Please design the cover for a battery bay in the underside of a floor robot. Datum: centre of the bay's opening, x across the machine, y forward. The opening is 74 x 26 mm. Round it runs a flat seat, 1.5 mm above the machine's underside, and the cover must not stand below that underside. Two bosses for 2.3 x 8 tapping screws open on the same seat at (±44,-6.3). There is room for a cover up to 100 mm long and 32 mm wide. A foam cushion inside pushes down with about 2 N, and the battery adds 0.5 N. The floor is 11 mm below. Owners open it with a screwdriver perhaps once in two years. 100,000 a year.

This is a flat ABS plate, 1.5 mm thick, so it fills the depth of the seat and ends flush with the underside. Its body is 78 x 30 mm and overlaps the opening by 2 mm on every side. Two ears, 9 mm wide with rounded ends, reach out to the screws and bring the length to 97 mm. The 2.6 mm holes let the screws pass, and 6.5 mm of each is left for its boss; their heads stand 2 mm proud.

The weak point is stiffness. Between screws 88 mm apart, 2.5 N at the middle would bow the plate by nearly 2 mm. The real bow is smaller, because the load is spread and the foam relaxes as the plate gives. With 11 mm to the floor it does no harm there, but the grip left on the battery has to be checked on first parts. Being flat, the plate needs only a simple mould.

The model, in CadQuery:

```python
"""Battery door, drawn where it lies in the robot: the floor is z = 0, the underside z = 11, and the centre of the bay's opening is at x = 0, y = 69.3."""

import cadquery as cq

SIDES = (-1, 1)  # left, right
THIN = 1.5
UNDER_Z = 11
CLEAR = 2.6
BAY_Y = 69.3
BAY_W = 74
BAY_L = 26
DOOR_SCREWS = [(s * 44, 63) for s in SIDES]

ears = (
    cq.Workplane("XY", origin=(0, DOOR_SCREWS[1][1], UNDER_Z))
    .box(2 * DOOR_SCREWS[1][0] + 9, 9, THIN, centered=(True, True, False))
    .edges("|Z")
    .fillet(4)
)

door = (
    cq.Workplane("XY", origin=(0, BAY_Y, UNDER_Z))
    .box(BAY_W + 4, BAY_L + 4, THIN, centered=(True, True, False))
    .edges("|Z")
    .fillet(2)
    .union(ears)
    .faces(">Z")
    .workplane(origin=(0, 0, 0))
    .pushPoints(DOOR_SCREWS)
    .hole(CLEAR)
)

result = door
```
